Main deck of a small four-rotor drone, 300 a year. It holds everything together and takes motor, lamp and antenna lines outward without a loom. Cables cross it near y = ±23, and the camera's lead at (2, -61).

From the deck's centre, in mm:
- Motors at (±44.5, ±43.5): four M2 on a 9 circle, any rotation, with a 4 mm clip turning in the middle. Propellers above are 75 across.
- M2 posts at (±15.1, ±78.5), (±37.5, ±90.7), (±67.6, ±79.1).
- Two upright plates, 1 thick, inner faces at x = ±12: tabs 7 long at y = ±10 and 3 long at ±74.6.
- Legs, 2 thick, centred on the line between each corner's first two posts: two tabs 2.4 long, 11.8 apart.
- Corner panels, 1 thick, at (±45, ±88.7), turned 26 degrees, outer ends toward midships: tabs 5.5 long.
- Solder nuts, pilot 2.8, at (±7.5, ±11).
- Camera pegs, 1.8, at (±8.2, -72). The camera's lens, 14.5 across on x = 0, lies ahead of y = -80 and reaches 0.75 below the deck's top face.

Each motor lifts 1 N and sheds 3 W. Air carries conductive soot.

The deck has to be structure, wiring and heat sink at once, so I make it a circuit board: 1 mm FR4 with heavy copper on both faces, routed to shape and varnished against soot.

Material under the propellers blocks their wash, so I open the deck to a radius of 39.5 mm round each motor. What stays is a central spine, end beams through the posts, a round pad of 7.8 mm radius under each motor, slim arms to it, and on each side a 3.3 mm tie between the front and rear inner arms. The inner arm is 6 mm wide. If it carried the 1 N alone over 28 mm, it would see 6 x 28 / (6 x 1²) = 28 MPa, which is low for this laminate.

Screw holes are 2.2 mm, and a 4.8 mm hole lets each motor's clip turn free. Tab slots are 0.2 mm wider than their sheet and 1 mm longer than the tab, so a routing cutter's round corners do not foul it. Two 12 x 5 mm openings in the spine pass cables between the deck's faces, and a 7.5 x 3.2 mm slot nearer the nose passes the camera's lead.

The part in FreeCAD (millimetres):

```python
"""Lower plate."""

import math
import FreeCAD as App
import Part
from FreeCAD import Vector

CORNERS = [(1, -1), (-1, -1), (-1, 1), (1, 1)]  # front left, front right, rear right, rear left
MOTOR_X, MOTOR_Y = 44.5, 43.5
ARM_ANGLE = 51
OPENING_R = 39.5  # the deck is cut away so far round each motor
THIN = 1
CENTRE_POST, INNER_POST, OUTER_POST_ANGLE = (15.1, 78.5), (37.5, 90.7), 57
BAY = 12  # from the middle to the inside of a side plate
M2_CLEAR = 2.2
SLOT_PLAY = 0.2
RELIEF_R = 0.6  # the cutter's corner, in the windows
NOSE_Y, BAR_Y, BAR_W = 94, 90.7, 2.7
PAD_R = 7.8
TIE_X, TIE_W, TIE_R = 30, 3.3, 82
WAIST_X, WAIST_R = 18.3, 21.5
EYE, EYE_D = (68.5, 73), 3
RAIL_INNER = 40
RAIL_OUTER = 45
DECK_TAB = (10, 7)
END_TAB = (74.6, 3)
LEG_TAB_PITCH = 11.8
LEG_TAB_W = 2.4
LEG_T = 2
PANEL_AT, PANEL_ANGLE = (45, 88.7), -26
PANEL_TAB_W = 5.5
FOOT_PCD, FOOT_RELIEF = 9, 4.8  # motor foot: four M2 on a 9 mm circle
STACK_X, STACK_Y = 7.5, 11
NUT_HOLE = 3
HATCH_Y, HATCH_W, HATCH_L = 23.2, 12, 5  # cable ways through the lower plate
CAMERA_HATCH = (2, -61)
CAMERA_Y = -79
CAMERA_PEG = (8.2, -72)
PEG_D = 1.8

Z = Vector(0, 0, 1)


def polar(origin, distance, angle):
    return origin[0] + distance * math.cos(math.radians(angle)), origin[1] + distance * math.sin(math.radians(angle))


def four(point):
    return [(sx * point[0], sy * point[1]) for sx, sy in CORNERS]


def placement(x, y, angle=0):
    return App.Placement(Vector(x, y, 0), App.Rotation(Z, angle))


def quartered(point, angle):
    """A place and heading in the rear left quarter, repeated at all four corners."""
    return [placement(sx * point[0], sy * point[1], sy * (angle if sx > 0 else 180 - angle)) for sx, sy in CORNERS]


def nearest(solid, x, y):
    """The upright edge nearest to (x, y)."""
    upright = [e for e in solid.Edges if e.BoundBox.ZLength > THIN / 2]
    return min(upright, key=lambda e: math.hypot(e.CenterOfMass.x - x, e.CenterOfMass.y - y))


def prism(edges):
    return Part.Face(Part.Wire(edges)).extrude(Z * THIN)


def disc(x, y, radius):
    return Part.makeCylinder(radius, THIN, Vector(x, y, 0))


def outline(*corners):
    """A sheet through (x, y) corners; a third figure rounds that corner."""
    bends = []
    for before, corner, after in zip(corners[-1:] + corners[:-1], corners, corners[1:] + corners[:1]):
        at = Vector(corner[0], corner[1], 0)
        if len(corner) == 2:
            bends.append((at, None, at))
            continue
        radius = corner[2]
        back = (Vector(before[0], before[1], 0) - at).normalize()
        ahead = (Vector(after[0], after[1], 0) - at).normalize()
        half = back.getAngle(ahead) / 2
        reach = radius / math.tan(half)
        middle = at + (back + ahead).normalize() * (radius / math.sin(half) - radius)
        bends.append((at + back * reach, middle, at + ahead * reach))
    edges = []
    for (start, middle, end), following in zip(bends, bends[1:] + bends[:1]):
        if middle is not None:
            edges.append(Part.Arc(start, middle, end).toShape())
        edges.append(Part.LineSegment(end, following[0]).toShape())
    return prism(edges)


def rounded(length, width, radius):
    x, y = length / 2, width / 2
    return outline((-x, -y, radius), (x, -y, radius), (x, y, radius), (-x, y, radius))


def tab_slot(length, thickness):
    """The routed slot for a tab of that section."""
    return rounded(length + 1, thickness + SLOT_PLAY, 0.55)


def on_arm(along, aside):
    """A point on the rear left inner arm, from its motor's axis."""
    return polar(polar(MOTOR, -along, ARM_ANGLE), aside, ARM_ANGLE + 90)


MOTOR = (MOTOR_X, MOTOR_Y)
OUTER_POST = polar(MOTOR, (RAIL_INNER + RAIL_OUTER) / 2, OUTER_POST_ANGLE)
POSTS = [*four(CENTRE_POST), *four(INNER_POST), *four(OUTER_POST)]
STACK = four((STACK_X, STACK_Y))
ARMS = quartered(MOTOR, ARM_ANGLE + 180)  # on each motor's axis, with x along its inner arm
LEG_SPAN = math.dist(CENTRE_POST, INNER_POST)  # each leg stands midway between these posts, in line with them
LEG_ANGLE = math.degrees(math.atan2(INNER_POST[1] - CENTRE_POST[1], INNER_POST[0] - CENTRE_POST[0]))
LEG_AT = polar(CENTRE_POST, (LEG_SPAN - LEG_TAB_PITCH) / 2, LEG_ANGLE)
LEGS = quartered(LEG_AT, LEG_ANGLE)
PANELS = quartered(PANEL_AT, PANEL_ANGLE)
PEGS = [(side * CAMERA_PEG[0], CAMERA_PEG[1]) for side in (1, -1)]
FOOT_HOLES = [polar((0, 0), FOOT_PCD / 2, 45 + 90 * k) for k in range(4)]


def lower_quarter(beam_end):
    """Spine, tie, arm, motor pad and end beam of one corner; beam_end leads the beam's outer edge to the middle."""
    arm = [on_arm(22, 3), on_arm(0, 3), on_arm(0, -3), on_arm(22, -3)]
    # the pad's seam lies inside the arm
    pad = disc(*MOTOR, PAD_R).rotated(Vector(MOTOR_X, MOTOR_Y, 0), Z, ARM_ANGLE + 180)

    opening = outline((0, 31), (16.5, 21, 3), (24, 24, 8), arm[0], arm[1], (42.8, 44.7), (60.5, 69, 15), (62.5, 74, 8), (60, 90), (0, 90))
    opening = opening.common(disc(*MOTOR, OPENING_R)).cut(pad).removeSplitter()
    opening = opening.makeFillet(4, [nearest(opening, 37.7, 39.8), nearest(opening, 47.3, 50.8), nearest(opening, 61.7, 79)])

    web = outline((0, 0), (40, 0), polar(MOTOR, -7, ARM_ANGLE), (0, 30))
    web = web.cut(disc(TIE_X + TIE_R, 0, TIE_R))

    quarter = outline((0, 0), arm[3], arm[2], (46.2, 42.3), (64.3, 67.2, 8), (71.5, 71.3, 3), (73.2, 75.3, 3), (69.4, 81.5, 3), (42, NOSE_Y, 8), (28.5, NOSE_Y, 1), *beam_end)
    quarter = quarter.fuse(web).removeSplitter().fuse(pad).removeSplitter()
    quarter = quarter.makeFillet(5, [nearest(quarter, 42.3, 36), nearest(quarter, 50.5, 48.4)])
    quarter = quarter.makeFillet(20, [nearest(quarter, 35, 27.5)])
    return quarter.cut(opening)


def tie_window():
    """The crescent between the waist and the tie, with its two tips rounded."""
    waist, tie = Vector(WAIST_X + WAIST_R, 0, 0), Vector(TIE_X + TIE_R, 0, 0)
    tie_inner = TIE_R + TIE_W
    to_waist, to_tie = WAIST_R - RELIEF_R, tie_inner + RELIEF_R  # from the centre of a tip's rounding
    x = (waist.x + tie.x) / 2 + (to_waist**2 - to_tie**2) / (2 * (tie.x - waist.x))
    centre = Vector(x, math.sqrt(to_waist**2 - (x - waist.x) ** 2), 0)
    outward = (centre - waist).normalize()
    inward = (tie - centre).normalize()
    a = centre + outward * RELIEF_R
    tip = centre + (outward + inward).normalize() * RELIEF_R
    b = centre + inward * RELIEF_R
    low_a, low_tip, low_b = [Vector(p.x, -p.y, 0) for p in (a, tip, b)]
    return prism([
        Part.Arc(a, Vector(WAIST_X, 0, 0), low_a).toShape(),
        Part.Arc(low_a, low_tip, low_b).toShape(),
        Part.Arc(low_b, Vector(TIE_X - TIE_W, 0, 0), b).toShape(),
        Part.Arc(b, tip, a).toShape(),
    ])


def upright_slot(x, y, length, width):
    """A round-ended slot along y."""
    r, s = width / 2, (length - width) / 2
    return prism([
        Part.LineSegment(Vector(x + r, y - s, 0), Vector(x + r, y + s, 0)).toShape(),
        Part.Arc(Vector(x + r, y + s, 0), Vector(x, y + s + r, 0), Vector(x - r, y + s, 0)).toShape(),
        Part.LineSegment(Vector(x - r, y + s, 0), Vector(x - r, y - s, 0)).toShape(),
        Part.Arc(Vector(x - r, y - s, 0), Vector(x, y - s - r, 0), Vector(x + r, y - s, 0)).toShape(),
    ])


rear = lower_quarter([(24.5, BAR_Y, 2), (0, BAR_Y)])
front = lower_quarter([(18, 84.8, 6), (10.5, 82, 1), (9, -CAMERA_Y + 0.4, 1), (0, -CAMERA_Y + 0.4)])
window, rear_window = tie_window(), outline((4, 82, 1), (15.5, 82.5, 3), (21, BAR_Y - BAR_W, RELIEF_R), (4, BAR_Y - BAR_W, 1))
deck_slot, end_slot = tab_slot(DECK_TAB[1], THIN), tab_slot(END_TAB[1], THIN)
panel_slot, leg_slot = tab_slot(PANEL_TAB_W, THIN), tab_slot(LEG_TAB_W, LEG_T)

plate = rear.fuse(front.mirror(Vector(0, 0, 0), Vector(0, 1, 0))).removeSplitter()
plate = plate.cut(window).cut(rear_window)
plate = plate.fuse(plate.mirror(Vector(0, 0, 0), Vector(1, 0, 0))).removeSplitter()

cuts = []
for tab, slot in ((DECK_TAB, deck_slot), (END_TAB, end_slot)):
    for x, y in four((BAY + THIN / 2, tab[0])):
        cuts.append(slot.transformed(placement(x, y, 90).toMatrix()))
for panel in PANELS:
    cuts.append(panel_slot.transformed(panel.toMatrix()))
for leg in LEGS:
    for along in (0, LEG_TAB_PITCH):
        cuts.append(leg_slot.transformed((leg * placement(along, 0)).toMatrix()))
for x, y in POSTS:
    cuts.append(disc(x, y, M2_CLEAR / 2))
for arm in ARMS:
    for x, y in FOOT_HOLES:
        hole = arm.multVec(Vector(x, y, 0))
        cuts.append(disc(hole.x, hole.y, M2_CLEAR / 2))
for x, y in STACK:
    cuts.append(disc(x, y, NUT_HOLE / 2))
for x, y in PEGS:
    cuts.append(disc(x, y, (PEG_D + SLOT_PLAY) / 2))
for arm in ARMS:
    cuts.append(disc(arm.Base.x, arm.Base.y, FOOT_RELIEF / 2))
for x, y in four(EYE):
    cuts.append(disc(x, y, EYE_D / 2))
for y in (HATCH_Y, -HATCH_Y):
    cuts.append(rounded(HATCH_W, HATCH_L, 1).translated(Vector(0, y, 0)))
cuts.append(upright_slot(*CAMERA_HATCH, 7.5, 3.2))

result = plate.cut(cuts).removeSplitter()
Part.show(result)
```
